- A glossy black eye for the face of a toy robot, for children from three.
- It sits in a round hole of 11.15 mm. Measured from the flat ring behind the hole (Z = 0, outward positive), the panel's outer face is at about Z 2.4.
- The ring behind the hole is 13.6 mm across.
- A child will pick at it and pull: allow 90 N outward. It must never come off as a loose small part.
- Two a robot, so 200,000 a year.

A pull of 90 N must not depend on glue alone. The eye goes in from behind and has a flange 1 mm wider all round than its 11 mm body, so 13 mm across, which bears on the ring. Spread round the body, 90 N over π x 11 x 1 mm is 2.6 MPa in shear, little for ABS. Glue in the 0.15 mm of diametral play stops it rattling and takes any push from the front.

The front is a shallow dome, 0.9 mm high, that starts just proud of the panel so that no pocket collects dirt. The back is hollowed to leave about 1.6 mm at the middle and 1.3 mm round the side. A solid button would sink on its visible face. The gloss comes from a polished mould, with no paint to chip, and both the parting line and the gate are at the hidden flange.

The model, in CadQuery:

```python
"""Eye. Z points outward and counts from the middle of the robot: the ring behind the hole, Z = 0 in the brief, is at Z 40.4 here."""

import cadquery as cq

half_length = 43
panel_pad = 40.8
eye_d = 11


def make_eye():
    r, seat, edge, top = eye_d / 2, panel_pad - 0.4, half_length, half_length + 0.9
    dome_r = (r**2 + (top - edge) ** 2) / (2 * (top - edge))
    dome_mid = (r / 2, top - dome_r + (dome_r**2 - (r / 2) ** 2) ** 0.5)
    return (
        cq.Workplane("XZ")
        .polyline([(0, top), (0, top - 1.6), (r - 1.4, edge - 1.2), (r - 1.3, seat - 1), (r + 1, seat - 1), (r + 1, seat), (r, seat), (r, edge)])
        .threePointArc(dome_mid, (0, top))
        .close()
        .revolve(360, (0, 0), (0, 1))
    )


result = make_eye()
```
